Four cables end at switches and a screen on a cabinet's rear wall, and their terminals should not carry the cables' weight. We want a rail on the inside of that wall to tie them to.

Measured from the wall's middle, the cables come up vertically at x −260 (6 mm thick), 0 (7 mm), 246 and 274 (11 mm each). They are to be held at one height, 1,290 mm above the floor, with their near side about 33 mm in from the wall's inner face. Ties are up to 3.6 mm wide, and a fitter must be able to thread them with the wall in place on a bench.

Count on a downward tug of 50 N on any one cable. The wall is 2.5 mm steel and gets its coating after this rail is on. Dry inside, warm air. One per cell, 150 cells a year.

A strip with two joggled ends does it: 3 mm S235, 20 mm high, laser-cut and folded, then welded to the wall so that both are coated together. Steel suits the weld.

The feet are 24 mm long and lie flat on the wall. Between them the bar stands off with its front face 33.5 mm from the wall, leaving about 30 mm behind it for threading a tie. It spans 640 mm, which takes in all four cables with 46 mm to spare at the outermost one.

Each cable has a pair of slots, 4 wide and 8 high, 10 mm apart. The tie goes through one and back through the other, so it cannot slip sideways.

Standing on edge, the strip is stiff in the direction of the pull: 50 N in the middle bends it by about 0.65 mm, even with its ends taken as free to turn. It is much softer toward the wall, where little pulls.

The part in build123d (millimetres):

```python
"""Tie bar, drawn where it sits in the cabinet: x from the wall's middle, y from the cabinet's front, z up from the floor. The wall's inner face is at y = 1197.5."""

from build123d import *

X = Vector(1, 0, 0)
Y = Vector(0, 1, 0)
Z = Vector(0, 0, 1)
CUT = Mode.SUBTRACT


def both(size, about=0):
    return about - size, about + size


DEPTH = 1200
PANEL_T = 2.5
SHEET_T = 3
SCREEN_AT, STOP_AT, ISOLATOR_AT = Vector(0, DEPTH, 1600), Vector(-260, DEPTH, 1450), Vector(260, DEPTH, 1450)
TIE_BAR_Y, TIE_BAR_Z, TIES_X = DEPTH - 36, 1290, {"stop": STOP_AT.X, "screen": SCREEN_AT.X, "load": ISOLATOR_AT.X - 14, "line": ISOLATOR_AT.X + 14}


def level(axis, at):
    """The sketch plane across an axis: (y, z) across x, (x, z) across y, (x, y) across z."""
    return {"x": Plane.YZ.offset(at), "y": Plane.XZ.offset(-at), "z": Plane.XY.offset(at)}[axis]


def beside(path, by, closed=False):
    """The line that runs a distance to the left of a path; inward, for an anticlockwise outline."""
    points, out = [Vector(*p) for p in path], []
    for k, p in enumerate(points):
        before, after = p - points[k - 1], points[(k + 1) % len(points)] - p
        if not closed:
            before, after = before if k else after, after if k < len(points) - 1 else before
        a, b = Z.cross(before).normalized(), Z.cross(after).normalized()
        out.append(tuple(p + (a + b) * (by / (1 + a.dot(b))))[:2])
    return out


def outline(axis, at, points, radius=0):
    """A polygon with rounded corners; a third number on a point is that corner's own radius."""
    with BuildSketch(level(axis, at), mode=Mode.PRIVATE) as sketch:
        Polygon(*[p[:2] for p in points], align=None)
        for p in points:
            if r := p[2] if len(p) > 2 else radius:
                fillet(sketch.vertices().sort_by_distance((*p[:2], 0))[0], r)
    return sketch.sketch


def prism(axis, span, points, radius=0, mode=Mode.ADD):
    extrude(outline(axis, min(span), points, radius), abs(span[1] - span[0]), dir={"x": X, "y": Y, "z": Z}[axis], mode=mode)


def block(x, y, z, mode=Mode.ADD):
    with Locations(tuple(sum(span) / 2 for span in (x, y, z))):
        Box(*(abs(b - a) for a, b in (x, y, z)), mode=mode)


def folded(axis, span, path, t):
    """A bent sheet: path is one face, the metal lies to its left, and each bend has an inner radius of t."""
    turns = [(Vector(*b) - Vector(*a)).cross(Vector(*c) - Vector(*b)).Z > 0 for a, b, c in zip(path, path[1:], path[2:])]
    near = [(*p, r) for p, r in zip(path, [0, *(2 * t if left else t for left in turns), 0])]
    far = [(*p, r) for p, r in zip(beside(path, t), [0, *(t if left else 2 * t for left in turns), 0])]
    prism(axis, span, near + far[::-1])


foot, reach = DEPTH - PANEL_T - SHEET_T, ISOLATOR_AT.X + 60
half = [(reach, TIE_BAR_Y), (reach, foot), (reach + 24, foot)]
with BuildPart() as part:
    folded("z", both(10, TIE_BAR_Z), [(-x, y) for x, y in half[::-1]] + half, SHEET_T)
    for x in [x for tie in TIES_X.values() for x in both(5, tie)]:
        block(both(2, x), (TIE_BAR_Y, TIE_BAR_Y + SHEET_T), both(4, TIE_BAR_Z), CUT)

result = part.part
```
